- Shares the vacuum from one hose between two suction bells on a sack gripper.
- It seals, over a flat rubber gasket, against the underside of a 10 mm aluminium plate that may be drilled.
- Datum: the main port's centre at that underside. Main port 20 mm. Branch ports M24 at x = ±200; their fittings stand 2 mm out below. Vacuum switch port M12 at x = −140. All lie on y = 0.
- The plate reaches x = ±245 and y = +35. Moving parts begin at y = −58 and 50 mm below the plate.
- 0.2 bar below room pressure.
- Granule dust gets in, so it must open for cleaning.
- 300 a year.

A trough closed by the plate itself needs only one joint and opens fully for cleaning. I mill it from aluminium flat bar; at 300 a year a casting die would not pay.

The block is 470 × 70 × 35 mm. Its channel, 438 × 38 mm and 29 mm deep, takes in all four ports, with 7 mm beyond the branch threads. The cross-section of 1,100 mm² is 3.5 times the main port's, so the channel hardly throttles the flow. Corner radii of 12 mm suit a stout cutter and leave no sharp upright corners for dust.

The rim is 16 mm wide, for the gasket and eight M5 threads, 12 mm deep, in its face. Screws come down through the plate, so none can drop onto the sacks. The floor is 6 mm thick; the vacuum loads it with only about 330 N in all.

The part in build123d (millimetres):

```python
"""Distributor, its open side up. The main port's centre lies at x = 0, y = 120; z = 0 is the rim's face, which the squeezed gasket keeps 1.6 below the plate."""

import math
from collections import namedtuple
from build123d import *

CUT = Mode.SUBTRACT
LEAD_IN = 0.5  # chamfer on the mouths of seats
PITCH = {3: 0.5, 4: 0.7, 5: 0.8, 6: 1, 8: 1.25, 10: 1.5, 12: 1.75, 16: 2, 20: 2.5, 24: 3}  # ISO 261
Holes = namedtuple("Holes", "kind plane spots d depth pitch lead through")


def facing(way, x=0, y=0, z=0):
    """The plane through a point that looks along a named axis."""
    normal = Vector(*((way[1] == a) * int(way[0] + "1") for a in "XYZ"))
    return Plane((x, y, z), (0, 1, 0) if way[1] == "X" else (1, 0, 0), normal)


def grid(xs, ys):
    return [(x, y) for x in xs for y in ys]


def tapped(plane, spots, m, depth, pitch=0, lead=0, through=False):
    return Holes("tap", plane, spots, m, depth, pitch or PITCH[m], lead, through)


DUCT_Y, DUCT_L, DUCT_W, DUCT_H, DUCT_WALL, DUCT_DEPTH = 120, 470, 70, 35, 16, 29
DUCT_SPOTS = grid([-226, -110, 110, 226], [DUCT_Y - 26, DUCT_Y + 26])
DUCT_HOLES = {"screws": tapped(facing("+Z"), DUCT_SPOTS, 5, 12)}


def outline(corners):
    """A face through corners (x, y), or (x, y, radius) where it is rounded."""
    area = sum(a[0] * b[1] - a[1] * b[0] for a, b in zip(corners, [*corners[1:], corners[0]]))
    corners = corners if area > 0 else corners[::-1]
    points, ends, arcs = [Vector(c[:2]) for c in corners], [], []
    for k, (point, (_, _, radius, *_)) in enumerate(zip(points, ((*c, 0) for c in corners))):
        back, on = (points[k - 1] - point).normalized(), (points[(k + 1) % len(points)] - point).normalized()
        half = math.radians(back.get_angle(on)) / 2
        ends.append([point + way * (radius / math.tan(half)) for way in (back, on)])
        if radius:
            arcs.append(Edge.make_three_point_arc(ends[-1][0], point + (back + on).normalized() * (radius / math.sin(half) - radius), ends[-1][1]))
    return Face(Wire(arcs + [Edge.make_line(ends[k - 1][1], ends[k][0]) for k in range(len(ends))]))


def oblong(x0, x1, y0, y1, radius=0):
    return [(x0, y0, radius), (x1, y0, radius), (x1, y1, radius), (x0, y1, radius)]


def raised(shape, start, end, plane=Plane.XY, mode=Mode.ADD, taper=0):
    """Extrudes an outline along the plane's normal; a taper narrows it toward the end."""
    face = plane.offset(start) * (shape if isinstance(shape, Face) else outline(shape))
    way = plane.z_dir * math.copysign(1, end - start)
    return extrude(face if face.normal_at().dot(way) > 0 else -face, abs(end - start), taper=taper, mode=mode)


def drill_size(holes):
    size = holes.d - holes.pitch - (holes.kind == "ream") * (0.2 if holes.d <= 13 else 0.5)
    return round(size + 0.001, 1) if size <= 13 else size


def drill_depth(holes):
    """How far the full diameter of the drill goes: past a blind thread or a reamed length."""
    return holes.depth + (0 if holes.through else {"tap": 2 * holes.pitch, "ream": 1}.get(holes.kind, 0))


def machine(*tables):
    """Cuts the seats and holes of these tables."""
    cutters = []
    for h in (h for table in tables for h in (table.values() if isinstance(table, dict) else table)):
        r = h.d / 2
        wall, cone = [(r, h.lead), (r, -h.depth)], 0
        if h.kind == "seat":
            wall = [(r + LEAD_IN, 0), (r, -LEAD_IN), (r, -h.depth)]
        if h.kind == "tap" and not h.through:
            wall += [(drill_size(h) / 2, -h.depth), (drill_size(h) / 2, -drill_depth(h))]
        if h.kind == "notch":
            cone = 0.3 * h.d
        if h.kind == "ream" and not h.through:
            wall, cone = [(r, h.lead), (r, -drill_depth(h)), (drill_size(h) / 2, -drill_depth(h))], 0.3 * drill_size(h)
        cutter = Solid.revolve(Plane.XZ * outline([(0, wall[0][1]), *wall, (0, wall[-1][1] - cone)]), 360, Axis.Z)
        cutters += [h.plane.location * Pos(x, y) * cutter for x, y in h.spots]
    add(cutters, mode=CUT)


def duct_outline(inset=0):
    return oblong(inset - DUCT_L / 2, DUCT_L / 2 - inset, DUCT_Y + inset - DUCT_W / 2, DUCT_Y + DUCT_W / 2 - inset, 12 * bool(inset))


with BuildPart() as duct:
    raised(duct_outline(), -DUCT_H, 0)
    raised(duct_outline(DUCT_WALL), -DUCT_DEPTH, 0, mode=CUT)
    machine(DUCT_HOLES)

result = duct.part
```
